- Spring contact that joins a wired terminal to the pin of a plug-in charger module, at 32 A.
- Datum: centre of its seat on the terminal; y away from the terminal, z toward the module.
- Seat: a groove 10.1 mm wide in z, 1 mm deep and 11.1 mm long in x, with an M3 hole in its middle. The screw's washer is 6 mm across.
- Pin: 6 mm in diameter, parallel to z, with its tip at z −4.5. It arrives at y 30.5 and slides down to y 18.5. On the earth pole it arrives at y 28 and stops at y 16. It must arrive without touching the contact.
- Contact force: at least 8 N on each side of the pin, after repeated exchanges.
- Room: 15 mm in x, z ±8.
- Outdoor wiring bay, damp, −30 to +40 °C plus its own warming.
- 500,000 a year; each charger has five.

A pin that slides in sideways suits a U-shaped clip with two sprung legs. It is stamped from 0.8 mm beryllium copper, 10 mm wide, and silvered.

- **Force:** the jaws stand 4.8 mm apart, so a 6 mm pin springs each leg 0.6 mm. As a cantilever that gives 3 × 125,000 × 0.43 × 0.6 / 18.5³ ≈ 15 N, and about 23 N on earth, where the lever is 16 mm.
- **Stress:** at the earth leg's root, 23.4 × 16 / 1.07 ≈ 350 MPa. Plain copper would stay bent open; beryllium copper springs back.
- **Jaws:** they run parallel from 16 to 21 mm above the seat, so one clip serves both pin heights.
- **Mouth:** it flares to 8.3 mm to catch the pin and ends at 24.7 mm, just under the arriving earth pin's edge at 25 mm.
- **Foot:** bends of 1.6 mm inside radius, twice the thickness, leave a 6.2 mm flat for the washer.
- **Current:** two legs of 10 × 0.8 mm carry 32 / 16 = 2 A/mm².

The model, in build123d:

```python
"""Receptacle."""

from build123d import *

CLIP_T = 0.8
CLIP_W = 10
CLIP_R = 1.6
CLIP_HOLE = 3.2
CLIP = [(5.5, 0.4), (2.8, 15.8), (2.8, 21.5), (4.5, 24.5)]  # middle line of a leg; the jaws stand 4.8 apart

with BuildPart() as clip:
    with BuildSketch():
        with BuildLine():
            FilletPolyline(*[(-x, y) for x, y in reversed(CLIP)], *CLIP, radius=CLIP_R + CLIP_T / 2)
        trace(line_width=CLIP_T)
    extrude(amount=CLIP_W / 2, both=True)
    with Locations(Rot(90, 0, 0)):
        Hole(CLIP_HOLE / 2, 2)

result = clip.part
```
